This is the front half of a slot die that lays ink 300 mm wide on glass, even within 5 %. Zero is the middle of its lip, on the face toward the rear half.

The rear half, 328 mm long and 70 mm high, carries this one. Its two 6 mm pins stand out 12.5 mm at x = ±110, z = 60 mm; their full shanks reach 1.5 mm. A 0.06 mm shim between the halves is open from the lips up to z = 26. Ink enters from a block on the front at x = 0, z = 39. Air must escape through a vent on top, 11 mm from the joint.

Flow is up to 360 µL/s at 1 to 100 mPa·s, with DMF or NMP. Pressure can reach 6 bar and tries to part the halves. Users split and clean the die, and a stand holds this half by its ends. Sixty a year.

Even flow needs a channel that resists far less than the slot. A half-round of R4 runs across the full 300 mm at z = 22 and leaves 18 mm of slot. At 100 mPa·s and 360 µL/s the slot alone takes 12 x 0.1 x 0.018 x 3.6e-7 / (0.3 x (6e-5)³) = 1.2 bar.

At 6 bar, falling to nothing along the slot, ink parts the halves with 0.6 x 300 x (8 + 18 / 2) = 3,060 N. Ten M6 screws pass from the front. Six more come from behind into threads at z = 33, just above the channel, where the pressure pushes.

Ink meets an upright 4.2 mm bore, drops in it and enters at the channel's crown. Air leaves the crown by the same bore and rises to the vent.

It is 316L, milled, stress relieved, ground and lapped. The lip has a 0.5 mm land with sharp edges, ground in one pass with the rear half bolted on, so the two stay a pair. The pins' holes start with a 7 mm relief for the full shanks. Ears 6 mm long fit the stand.

The part in CadQuery (millimetres):

```python
"""Die front."""

import math
import cadquery as cq

BACK = (0, 1, 0)
FRONT = (0, -1, 0)
DOWN = (0, 0, -1)
HEAD_X = -112  # the die's centre line in the machine's coordinates, in which DIE_AT is the middle of the lip
DIE_L, DIE_HALF, DIE_H, LIP_Y, LIP_Z = 328, 23, 70, -3, 389
BEAK_W, BEAK_H, LIP_LAND = 10, 8.5, 0.5
DIE_EAR = (6, 17, 15.5)
DIE_TOP, DIE_FRONT = LIP_Z + DIE_H, LIP_Y - DIE_HALF
DIE_BOLT_PITCH, DIE_BOLT_Z, DIE_END_DX, DIE_END_Z = 49.5, 449, 156, (406, 441)
COAT_W, SHIM_T = 300, 0.06
CAVITY_Z, CAVITY_R, FEED_Z, FEED_D, ENTRY_Z, ENTRY_D = 411, 4, 428, 3.5, 413, 4.5  # the feed drops to the manifold's crown, so all its air reaches the vent
DIE_CLAMP_Z = 422  # a second row of bolts, from behind, clamps the shim just above the manifold
BLEED_D = 4.2
DIE_DOWEL_DX = 110
DIE_PIN_ROOM = 14
DIE_PIN_RELIEF = (7, 2.5)
INLET_SCREW_DX = 9.5
INLET_SCREW_Z = 427
VENT_Y = -14
PITCH = {3: 0.5, 4: 0.7, 6: 1}
TAP_DRILL = {3: 2.5, 4: 3.3, 6: 5}
DOWEL_D, REAM_STOCK, REAM_RUN_OUT, PIN_LEAD_IN = 6, 0.2, 0.6, 0.3
CLEARANCE = {6: 6.6}
COUNTERBORE = {6: 11}


class Bolts:
    def __init__(self, m, length, way, grip, seats):
        self.m, self.length, self.way, self.grip, self.seats = m, length, way, grip, seats


def grid(xs, ys, zs):
    xs, ys, zs = (v if isinstance(v, (list, tuple)) else [v] for v in (xs, ys, zs))
    return [(x, y, z) for x in xs for y in ys for z in zs]


def pair(middle, offset):
    return [middle - offset, middle + offset]


def row(middle, pitch, count):
    return [middle + pitch * (k - (count - 1) / 2) for k in range(count)]


def ahead(point, way, distance):
    return tuple(p + w * distance for p, w in zip(point, way))


DIE_BOLTS = Bolts(6, 30, BACK, 16, grid(row(HEAD_X, DIE_BOLT_PITCH, 6), LIP_Y - 16, DIE_BOLT_Z) + grid(pair(HEAD_X, DIE_END_DX), LIP_Y - 16, DIE_END_Z))
DIE_CLAMP_BOLTS = Bolts(6, 30, FRONT, 16 + SHIM_T, grid(row(HEAD_X, DIE_BOLT_PITCH, 6), LIP_Y + SHIM_T + 16, DIE_CLAMP_Z))
DIE_DOWELS = grid(pair(HEAD_X, DIE_DOWEL_DX), LIP_Y, DIE_BOLT_Z)
INLET_BOLTS = Bolts(4, 16, BACK, 11, grid(pair(HEAD_X, INLET_SCREW_DX), DIE_FRONT - 11, INLET_SCREW_Z))
VENT_BOLTS = Bolts(3, 14, DOWN, 9, grid(pair(HEAD_X, 11), VENT_Y - 1, DIE_TOP + 9))
DIE_AT = (HEAD_X, LIP_Y, LIP_Z)


def local(points, origin):
    return [ahead(p, origin, -1) for p in points]


def drill(body, points, way, d, depth):
    for p in points:
        body = body.cut(cq.Workplane(cq.Plane(origin=p, normal=way)).circle(d / 2).extrude(depth))
    return body


def tap(body, points, way, m, depth):
    """Tapped holes, with the core drilled two pitches deeper."""
    body = drill(body, points, way, m, depth)
    return drill(body, points, way, TAP_DRILL[m], depth + 2 * PITCH[m])


def lead_in(body, points, way, d, size):
    for p in points:
        body = body.cut(cq.Workplane(obj=cq.Solid.makeCone(d / 2 + size, d / 2, size, cq.Vector(*p), cq.Vector(*way))))
    return body


def ream(body, points, way, d, depth):
    """Holes of H7 with a lead-in; the drill goes a little deeper than the reamer."""
    body = drill(body, points, way, d, depth)
    body = drill(body, points, way, d - REAM_STOCK, depth + REAM_RUN_OUT)
    return lead_in(body, points, way, d, PIN_LEAD_IN)


def thread_mouths(bolts, origin):
    return [ahead(p, bolts.way, bolts.grip) for p in local(bolts.seats, origin)]


def thread_depth(bolts):
    return math.ceil(bolts.length - bolts.grip + 1.5 * PITCH[bolts.m])


def tap_for(body, bolts, origin):
    return tap(body, thread_mouths(bolts, origin), bolts.way, bolts.m, thread_depth(bolts))


def clear_for(body, bolts, origin, counterbore):
    seats = local(bolts.seats, origin)
    body = drill(body, seats, bolts.way, CLEARANCE[bolts.m], bolts.grip)
    return drill(body, [ahead(p, bolts.way, -counterbore) for p in seats], bolts.way, COUNTERBORE[bolts.m], counterbore)


def die_half(side):
    """The origin is the middle of the lip, on the lapped mating face."""
    section = [(0, 0), (LIP_LAND, 0), (BEAK_W, BEAK_H), (DIE_HALF, BEAK_H), (DIE_HALF, DIE_H), (0, DIE_H)]
    return cq.Workplane("YZ").polyline([(side * y, z) for y, z in section]).close().extrude(DIE_L / 2, both=True)


level, run = CAVITY_Z - LIP_Z, COAT_W - 2 * CAVITY_R
die = die_half(-1)

# ears for the cleaning stand
ears = (
    cq.Workplane("XY")
    .box(DIE_L + 2 * DIE_EAR[0], DIE_EAR[1], DIE_EAR[2], centered=(True, False, False))
    .translate((0, -DIE_HALF, DIE_H - DIE_EAR[2]))
)
die = die.union(ears)

# half-round manifold
bend = CAVITY_R * math.sqrt(0.5)
cavity = (
    cq.Workplane("XY", origin=(0, 0, level))
    .moveTo(-run / 2 - CAVITY_R, 0)
    .threePointArc((-run / 2 - bend, bend), (-run / 2, CAVITY_R))
    .lineTo(run / 2, CAVITY_R)
    .threePointArc((run / 2 + bend, bend), (run / 2 + CAVITY_R, 0))
    .close()
    .revolve(360, (0, 0), (1, 0))
)
die = die.cut(cavity)

die = drill(die, [(0, -DIE_HALF, FEED_Z - LIP_Z)], BACK, FEED_D, VENT_Y - DIE_FRONT)
die = drill(die, [(0, VENT_Y - LIP_Y, DIE_H)], DOWN, BLEED_D, DIE_TOP - ENTRY_Z)
die = drill(die, [(0, 0, ENTRY_Z - LIP_Z)], FRONT, ENTRY_D, LIP_Y - VENT_Y + ENTRY_D / 2)
die = clear_for(die, DIE_BOLTS, DIE_AT, DIE_HALF - DIE_BOLTS.grip)
for bolts in (DIE_CLAMP_BOLTS, INLET_BOLTS, VENT_BOLTS):
    die = tap_for(die, bolts, DIE_AT)
pins, relief = local(DIE_DOWELS, DIE_AT), DIE_PIN_RELIEF[1]
die = drill(die, pins, FRONT, *DIE_PIN_RELIEF)
die = ream(die, [ahead(p, FRONT, relief) for p in pins], FRONT, DOWEL_D, DIE_PIN_ROOM - relief)

result = die
```
